In a robotic mower a lead screw raises the cutter's carriage through this piece, which must never pull the carriage down. Take the screw's axis and the carriage's flat underside as zero. The bought nut has a 22 mm flange, 3.5 mm thick, with four holes on a 16 mm circle; its seat lies at -7 mm, and its 10.2 mm barrel reaches 1.5 mm below the seat and passes up through a 12 mm hole in the carriage. The nut must not turn. A fixed 8 mm guide rod stands 59.5 mm away, and an 18 mm sleeve of the carriage surrounds it down to -10.5 mm. The lift motor begins 17.5 mm from the screw, 110° round from the rod. Opposite the motor a round wall of the tub, 67 mm in radius, comes within 14.8 mm of the screw and stands beside this piece at the lower stop. The drive is rated at 150 N and can press with 300 N at its peak against the lower stop, a 15 mm post round the rod. It's dry inside; 20,000 a year.

The carriage may only rest on this piece, so I give it a plain collar as a seat and no fastening upward. The collar is 27 mm across, which clears the motor by nearly 4 mm and the tub's wall by 1 mm, and the nut's flange sits inside it on four screw posts.

An arm 15 mm wide and 3 mm thick reaches to the guide rod and keeps the nut from turning. Its slot has 0.15 mm of play to each side, but 0.6 mm along the arm, so screw and rod needn't be exactly spaced. The arm's top lies at -11 mm, 0.5 mm under the sleeve. A rib 8 mm high stiffens it and ends short of the sleeve.

The lower stop loads it most: 300 N at 38 mm from the collar is 11.4 N m. That gives about 70 MPa of tension in the flat and 185 MPa of compression at the rib's crest, too much for damp PA6-GF30. So the motor's current must be limited to what gives the rated 150 N, which halves both, and the stop still needs a test. It is injection moulded, in one draw.

The model, in CadQuery:

```python
"""Nut carrier. The carriage only rests on its collar, and is free to ride up. Its arm runs on the guide rod and keeps the nut from turning.

The screw's axis stands at x = 78, y = 0; the carriage's underside lies at z = 199."""

import math
import cadquery as cq

WALL = 3
DRAFT = 1
SMALL = (2.9, 2.3, 3.3, 6)
CARRIAGE_Z = 199
NUT_CARRIER_Z, NUT_Z = 185, 192
ROD = 8
RODS = [(98, 56)]
LEAD_X = 78


def slope(degrees):
    return math.tan(math.radians(degrees))


def polar(radius, degrees, centre=(0, 0)):
    return centre[0] + radius * math.cos(math.radians(degrees)), centre[1] + radius * math.sin(math.radians(degrees))


def circle_of(radius, count, start=0, centre=(0, 0)):
    return [polar(radius, start + 360 * k / count, centre) for k in range(count)]


def pins(places, start, end, diameter, draft=0.6):
    """Bosses or holes with that diameter at start; they narrow by their draft towards end."""
    length, way = abs(end - start), cq.Vector(0, 0, math.copysign(1, end - start))
    pin = cq.Solid.makeCone(diameter / 2, diameter / 2 - length * slope(draft), length, cq.Vector(0, 0, 0), way)
    return cq.Workplane("XY", origin=(0, 0, start)).pushPoints(places).eachpoint(lambda loc: pin.moved(loc), True)


def pilots(places, mouth, end, screw):
    """Cored holes for thread-forming screws."""
    return pins(places, mouth, end, screw[1] + 0.1, 0.5)


NUT_HOLES = circle_of(8, 4, 45, (LEAD_X, 0))

lead, floor, reach = (LEAD_X, 0), NUT_CARRIER_Z + WALL, math.dist((LEAD_X, 0), RODS[0])
arm = cq.Workplane(cq.Plane(
    origin=(*lead, NUT_CARRIER_Z),
    xDir=(RODS[0][0] - lead[0], RODS[0][1] - lead[1], 0),
    normal=(0, 0, 1),
))

plate = (
    arm.center((reach + 8) / 2, 0)
    .placeSketch(cq.Sketch().rect(reach + 8, 15).vertices(">X").fillet(7))
    .extrude(WALL, taper=DRAFT)
)
rib = (
    arm.workplane(offset=WALL - 1)
    .center((12 + reach - 11) / 2, 0)
    .rect(reach - 11 - 12, 2.2)
    .extrude(CARRIAGE_Z - 3 - (floor - 1), taper=0.6)
)
rod_slot = (
    arm.center(reach, 0)
    .placeSketch(cq.Sketch().rect(ROD + 1.2, ROD + 0.3).vertices().fillet(ROD / 2))
    .extrude(WALL)
)

result = (
    plate
    .union(pins([lead], NUT_CARRIER_Z, CARRIAGE_Z, 27.4))
    .union(rib)
    .cut(pins([lead], floor, CARRIAGE_Z, 22.5, -0.6))
    .union(pins(NUT_HOLES, floor - 1, NUT_Z, SMALL[3] + 1.2))
    .cut(pins([lead], NUT_CARRIER_Z, CARRIAGE_Z, 10.4, -0.6))
    .cut(pilots(NUT_HOLES, NUT_Z, NUT_CARRIER_Z, SMALL))
    .cut(rod_slot)
)
```
